A pipe crawler carries its converter and processor in a sealed drum on a fixed hollow spine. This part closes round the electronics after they are wired. Datum: z = 0 in the drum's middle.

- End cap: 90 mm flange that ends at z −42.5, then a pilot of 84.96 mm to z −34 with an O-ring. Three radial M3 threads at z −37, at 65°, 180° and 295°. The outsides are flush.
- Electronics bench: reaches 42.4 mm from the axis; two radial M3 threads at z 19, at 65° and 295°. It sheds the converter's heat here.
- Spine: 20 mm journal with a 23 mm shoulder at z 43. A plate is clamped against this part at z 47; small discs on that plate come down to z 46.5.
- Screws have self-sealing countersunk M3 heads, 0.2 mm below the surface.
- It slides on from the end, in wet pipes at up to 45 °C. Ten a year.

One cup with a closed end needs ring seals only at the cap, the spine and the screws. I turn it from 6061, which also carries the converter's heat from the bench to the pipe's air.

The bore is 85 mm, for the cap's pilot, and the outside 90 mm, flush with its flange. The 2.5 mm wall is about what the screws need: a countersink takes 1.9 mm and leaves 0.6 mm of straight hole. Three holes hold the cap and two draw the bench's ears against the wall.

The end is 3 mm thick and stops at z 46, half a millimetre short of the discs. Only a 29 mm boss goes on to z 47, so the clamping force runs from the spine's shoulder through a 4 mm hub and not through the thin end. An O-ring groove in its 20 mm bore seals the spine. A chamfer at the open end helps the shell over the cap's O-ring.

The part in FreeCAD (millimetres):

```python
"""Control shell."""

import FreeCAD as App
import Part
from FreeCAD import Vector

CLEAR = {2: 2.4, 2.5: 2.9, 3: 3.4, 6: 6.4}
SUNK_D, SMALL_SUNK_D, SUNK_BELOW = 6.72, 4.48, 0.2  # heads of ISO 10642 M3 and M2, and how far they lie under a face


def groove(outside, root, low, width=1.4):
    """Corners of a groove in a profile that runs toward +z; the usual one takes an O-ring of 1 mm cord."""
    return [(outside, low), (root, low), (root, low + width), (outside, low + width)]


def spine_seal(z):
    """Corners of the groove for an O-ring 20 x 1 in a bore on the spine."""
    return groove(SPINE_D, SPINE_D + 1.6, z - 0.7)


HUB_D = 29
SPINE_D = 20
DRUM_D, DRUM_L, DRUM_BORE = 90, 92, 85
END = DRUM_L / 2
FLOOR = END - 3
CAP_FLANGE = 3.5
DRUM_SCREWS, CAP_SCREW_Z = (65, 180, 295), 9 - END
CONTROL_EARS = 19
CONTROL_SEAL_Z = END - 1
SHELL_OUTSIDE = [(DRUM_BORE, CAP_FLANGE - END, 0.6), (DRUM_D, CAP_FLANGE - END, 0.3), (DRUM_D, END, 0.8)]
CONTROL_SHELL = [*SHELL_OUTSIDE, (HUB_D, END), (HUB_D, END + 1), (SPINE_D, END + 1), *spine_seal(CONTROL_SEAL_Z)[::-1], (SPINE_D, FLOOR, 0.4), (DRUM_BORE, FLOOR)]


def section(profile):
    """The half section of a turned profile, in the XZ plane."""
    points, outline = [Vector(d / 2, 0, z) for d, z, *_ in profile], []
    for k, (_, _, *edge) in enumerate(profile):
        corner = points[k]
        if edge:
            back = (points[k - 1] - corner).normalize()
            ahead = (points[(k + 1) % len(points)] - corner).normalize()
            outline += [corner + back * edge[0], corner + ahead * edge[0]]
        else:
            outline.append(corner)
    return Part.Face(Part.makePolygon(outline + outline[:1]))


def turn(profile):
    return section(profile).revolve(Vector(0, 0, 0), Vector(0, 0, 1), 360)


def radial(angle, r, z):
    """A place on a round, with its z pointing outward."""
    around = App.Placement(Vector(0, 0, 0), App.Rotation(Vector(0, 0, 1), angle))
    return around * App.Placement(Vector(r, 0, z), App.Rotation(Vector(0, 1, 0), 90))


def countersunk(depth, d=3):
    """For ISO 10642."""
    mouth = (SUNK_D if d == 3 else SMALL_SUNK_D) + 2 * SUNK_BELOW
    return turn([(0, -depth), (CLEAR[d], -depth), (CLEAR[d], (CLEAR[d] - mouth) / 2), (mouth + 1, 0.5), (0, 0.5)])


def shell_screws(ears):
    return [radial(a, DRUM_D / 2, CAP_SCREW_Z) for a in DRUM_SCREWS] + [radial(a, DRUM_D / 2, ears) for a in DRUM_SCREWS[::2]]


shell = turn(CONTROL_SHELL)
screw = countersunk(4)
for place in shell_screws(CONTROL_EARS):
    shell = shell.cut(screw.transformed(place.toMatrix()))

result = shell
Part.show(result)
```
